An encoder sits on the end of a motor's shaft, and its body must not turn with it. This part ties the body to the motor's rear shield. From the shaft's axis, the encoder has two M3 threads at 17 mm above and below, and the shield two M4 threads at 42 mm left and right, in one plane. The encoder's 12 mm shaft passes through the middle. The shaft end may run out by 0.05 mm and creeps endways as the motor warms. The encoder's small bearings should see less than 10 N from that, at up to 2,000 rpm for years. The shield's threads are in posts that end level with its round rim; the rim is 100 mm across inside, and the cover beyond it 106 mm, and whatever moves must touch neither. The encoder's seat is 42 mm across, and the legs must stay clear of it. A sensor's plug, 5.5 mm thick, passes through the same plane 15 mm to one side of the axis and 40 mm above it. 5,000 a year are needed.

Stiff about the axis and soft in every other direction means slender legs set well away from the centre. A bar carries the encoder and hangs in a frame on four legs that bend up and down. The frame hangs on the shield's screws by four more that bend sideways.

Each leg is 17 mm long, 1.2 wide and 0.4 thick. Four of them give 4 x 12EI/L³ = about 109 N/mm, so 0.05 mm of run-out puts 5.4 N on the encoder. The bending stress is 3 x E x 1.2 x 0.05 / 17² = 120 MPa, low for 301 spring steel that flexes at every turn. Endways the legs bend over their 0.4 mm thickness and are softer still. All of it lies flat, so one stamping makes it. The corners are rounded, and the 16 mm hole clears the encoder's shaft.

CAD program (FreeCAD, mm):

```python
"""Spring plate. Stiff against turning, soft every other way. The encoder's bar hangs in a frame on four legs that give along y;
the frame hangs on the shield's two screws by four that give along x. A run-out of 0.05 puts 5 N on the encoder."""

import math
import FreeCAD as App
import Part
from FreeCAD import Vector

WING_SCREWS = 84
SPRING_T, SPRING_BORE, SPRING_HUB_D, SPRING_BAR, SPRING_EYE_D = 0.4, 16, 23, 9, 9
LEG_W, LEG_L, LEG_Y, LEG_GAP = 1.2, 17, 22.3, 1.2  # the spring plate's eight legs, and the line of the inner ones
SPRING_FRAME = (32, 36)  # the top corner of its frame
ENCODER_SCREWS = 34

UP = Vector(0, 0, 1)


def turned(point, degrees):
    c, s = math.cos(math.radians(degrees)), math.sin(math.radians(degrees))
    return (point[0] * c - point[1] * s, point[0] * s + point[1] * c)


def pinwheel(point, count=4):
    return [turned(point, 360 * k / count) for k in range(count)]


def upright(shape):
    return [e for e in shape.Edges if e.BoundBox.ZLength > SPRING_T / 2]


def outline(corners, radius):
    """A plate through corners (x, y), all rounded."""
    points = [Vector(x, y, 0) for x, y in corners]
    solid = Part.Face(Part.makePolygon(points + points[:1])).extrude(UP * SPRING_T)
    return solid.makeFillet(radius, upright(solid))


def window(center, length, width):
    x, y = center
    box = Part.makeBox(length, width, SPRING_T, Vector(x - length / 2, y - width / 2, 0))
    return box.makeFillet(0.5, upright(box))


def slot(center, length, width):
    r = width / 2
    a = length / 2 - r
    wire = Part.Wire([
        Part.LineSegment(Vector(-a, -r, 0), Vector(a, -r, 0)).toShape(),
        Part.Arc(Vector(a, -r, 0), Vector(a + r, 0, 0), Vector(a, r, 0)).toShape(),
        Part.LineSegment(Vector(a, r, 0), Vector(-a, r, 0)).toShape(),
        Part.Arc(Vector(-a, r, 0), Vector(-a - r, 0, 0), Vector(-a, -r, 0)).toShape(),
    ])
    return Part.Face(wire).extrude(UP * SPRING_T).translated(Vector(*center, 0))


def disc(center, diameter):
    # The seam is turned to +y, where the hub and the eyes run into the plate
    point = Vector(*center, 0)
    return Part.makeCylinder(diameter / 2, SPRING_T, point).rotated(point, UP, 90)


inner_end, outer_end = SPRING_BAR / 2 + LEG_L, SPRING_EYE_D / 2 + LEG_L
leg_x, eyes = WING_SCREWS / 2, pinwheel((WING_SCREWS / 2, 0), 2)
side = [(leg_x + LEG_W / 2, outer_end + 3), SPRING_FRAME]
top = [*side, *[(-x, y) for x, y in reversed(side)]]
plate = outline([*top, *[(-x, -y) for x, y in top]], 2)

# The windows that free the inner legs, and the slots behind these
cuts = [window(p, LEG_L, 2 * LEG_Y - LEG_W) for p in pinwheel((SPRING_BAR / 2 + LEG_L / 2, 0), 2)]
cuts += [slot(p, 2 * inner_end, LEG_GAP) for p in pinwheel((0, LEG_Y + (LEG_W + LEG_GAP) / 2), 2)]
# The windows that free the outer legs
wide = (SPRING_EYE_D - LEG_W) / 2 + LEG_GAP
cuts += [window(p, wide, 2 * outer_end) for p in pinwheel((leg_x - (LEG_W + wide) / 2, 0), 2)]
plate = plate.cut(cuts)

rounds = [((0, 0), SPRING_HUB_D), *[(eye, SPRING_EYE_D) for eye in eyes]]
plate = plate.fuse([disc(center, diameter) for center, diameter in rounds]).removeSplitter()
# The corners where the hub and the eyes meet the bar and the legs
corners = [
    e for e in upright(plate)
    if any(
        abs(math.hypot(e.CenterOfMass.x - x, e.CenterOfMass.y - y) - diameter / 2) < 0.001
        for (x, y), diameter in rounds
    )
    and abs(e.CenterOfMass.y) > 1
]
plate = plate.makeFillet(0.5, corners)

holes = [disc((0, 0), SPRING_BORE)]
holes += [disc(eye, 4.5) for eye in eyes]
holes += [disc(p, 3.4) for p in pinwheel((0, ENCODER_SCREWS / 2), 2)]
plate = plate.cut(holes)

result = plate
Part.show(result)
```
